Along one side of a shuttle's roller deck, chains link eleven driven rollers, and this guard covers them from above and from the pallet's side. From the car's centreline and the floor, the roller axes are 600 mm high and 165.1 mm apart, the tubes are 63.5 mm across, and chains and sprockets reach up to 643 mm. The deck beam's web stands from 604 to 609 mm out, is 1780 mm long and ends at a height of 650 mm. In every second gap between rollers the chain runs 20 mm further in, at 570 mm. Pallet guides turn up to 533 mm out. A lower cover meets this one at 591 mm high. It must come off without removing a roller. Forty a year, for a dusty hall.

To lift off over fitted rollers, the guard has to be open downward. I make it a hood, laser-cut from 1.9 mm steel sheet, folded on four sides and powder coated.

Its inner face stands 543 mm out, 10 mm behind the pallet guides, and ends at 592 mm, just above the lower cover. A round-topped opening 72 mm wide straddles each tube and leaves about 4 mm around it. The top lies at 654 mm, which clears the beam's edge by 2 mm and the chains by 9 mm. End flaps reach down to 516 mm and close the chain space at both ends.

A lip 30 mm deep hooks over the outside of the beam, where four M6 screws hold it. They stand only in gaps where the chain runs in the inner row, because their nuts and screw ends inside the beam would leave a chain in the outer one almost no room.

The part in FreeCAD (millimetres):

```python
"""Upper guard."""

import math

import FreeCAD as App
import Part
from FreeCAD import Vector

T2 = 1.9
T3 = 3.04
T5 = 4.76
T6 = 6.35
T10 = 9.53
BEND_R = {T2: T2, T3: T3, T5: T5, T6: 9, T10: 15}  # inside
CLEAR = {3: 3.4, 4: 4.5, 5: 5.5, 6: 6.6, 8: 9, 10: 11, 12: 13.5, 14: 15.5, 24: 26}  # ISO 273 holes
ROLLERS, ROLLER_PITCH, ROLLER_Z = 11, 165.1, 600
ROLLER_XS = [(k - ROLLERS // 2) * ROLLER_PITCH for k in range(ROLLERS)]
DECK_X = 890
DECK_IN = 604
DECK_OUT = DECK_IN + T5
GUARD_Y, GUARD_TOP, GUARD_SEAM_Z, GUARD_BOTTOM, GUARD_LIP, GUARD_HOLE_D = 543, 654, 591, 516, 30, 72
UPPER_SCREW_XS = [ROLLER_PITCH * k for k in (-3.5, -1.5, 2.5, 4.5)]  # where the chain runs in the inner row
UPPER_SCREW_Z = 634
Z = Vector(0, 0, 1)


def outline(*points):
    """A face through corners (u, v), or (u, v, radius) where a square corner is rounded."""
    places = [Vector(p[0], p[1], 0) for p in points]
    corners = []
    for k, p in enumerate(places):
        if len(points[k]) == 3:
            radius = points[k][2]
            before = (places[k - 1] - p).normalize() * radius
            after = (places[(k + 1) % len(places)] - p).normalize() * radius
            middle = p + (before + after) * (1 - math.sqrt(0.5))
            corners.append((p + before, middle, p + after))
        else:
            corners.append((p,))
    edges = []
    for corner, following in zip(corners, corners[1:] + corners[:1]):
        if len(corner) == 3:
            edges.append(Part.Arc(*corner).toShape())
        edges.append(Part.LineSegment(corner[-1], following[0]).toShape())
    return Part.Face(Part.Wire(edges))


def folded(t, *points):
    """The section of a sheet with square bends. The metal lies left of the points."""
    r = BEND_R[t]
    points = [Vector(u, v, 0) for u, v in points]
    ways = [(b - a).normalize() for a, b in zip(points, points[1:])]
    lefts = [Z.cross(way) * t for way in ways]
    first, last = points[0] + lefts[0], points[-1] + lefts[-1]
    one, other = [(points[0].x, points[0].y)], [(first.x, first.y)]
    for k, p in enumerate(points[1:-1]):
        outside = ways[k].cross(ways[k + 1]).z > 0
        q = p + lefts[k] + lefts[k + 1]
        one.append((p.x, p.y, r + t if outside else r))
        other.append((q.x, q.y, r if outside else r + t))
    return outline(*one, (points[-1].x, points[-1].y), (last.x, last.y), *reversed(other))


flat, lip = DECK_X - 2 * T2, DECK_OUT + T2

section = folded(T2, (lip, GUARD_TOP - GUARD_LIP), (lip, GUARD_TOP), (GUARD_Y, GUARD_TOP), (GUARD_Y, GUARD_SEAM_Z + 1))
section.Placement = App.Placement(Vector(-flat, 0, 0), App.Rotation(Vector(1, 1, 1), 120))  # (u, v) to (y, z)
guard = section.extrude(Vector(2 * flat, 0, 0))

ends = folded(T2, (DECK_X, GUARD_BOTTOM), (DECK_X, GUARD_TOP), (-DECK_X, GUARD_TOP), (-DECK_X, GUARD_BOTTOM))
ends.Placement = App.Placement(Vector(0, DECK_IN - 0.5, 0), App.Rotation(Vector(1, 0, 0), 90))  # (u, v) to (x, z)
guard = guard.fuse(ends.extrude(Vector(0, -(DECK_IN - 0.5 - GUARD_Y - 2 * T2), 0))).removeSplitter()

cutters = []
radius = GUARD_HOLE_D / 2
for x in ROLLER_XS:
    left, right = Vector(x - radius, GUARD_Y, ROLLER_Z), Vector(x + radius, GUARD_Y, ROLLER_Z)
    down = Vector(0, 0, -GUARD_HOLE_D)
    sides = Part.makePolygon([left, left + down, right + down, right])
    arc = Part.Arc(right, Vector(x, GUARD_Y, ROLLER_Z + radius), left).toShape()
    slot = Part.Face(Part.Wire(sides.Edges + [arc]))
    cutters.append(slot.extrude(Vector(0, T2, 0)))
for x in UPPER_SCREW_XS:
    cutters.append(Part.makeCylinder(CLEAR[6] / 2, lip - DECK_OUT, Vector(x, DECK_OUT, UPPER_SCREW_Z), Vector(0, 1, 0)))
guard = guard.cut(cutters)

result = guard
Part.show(result)
```
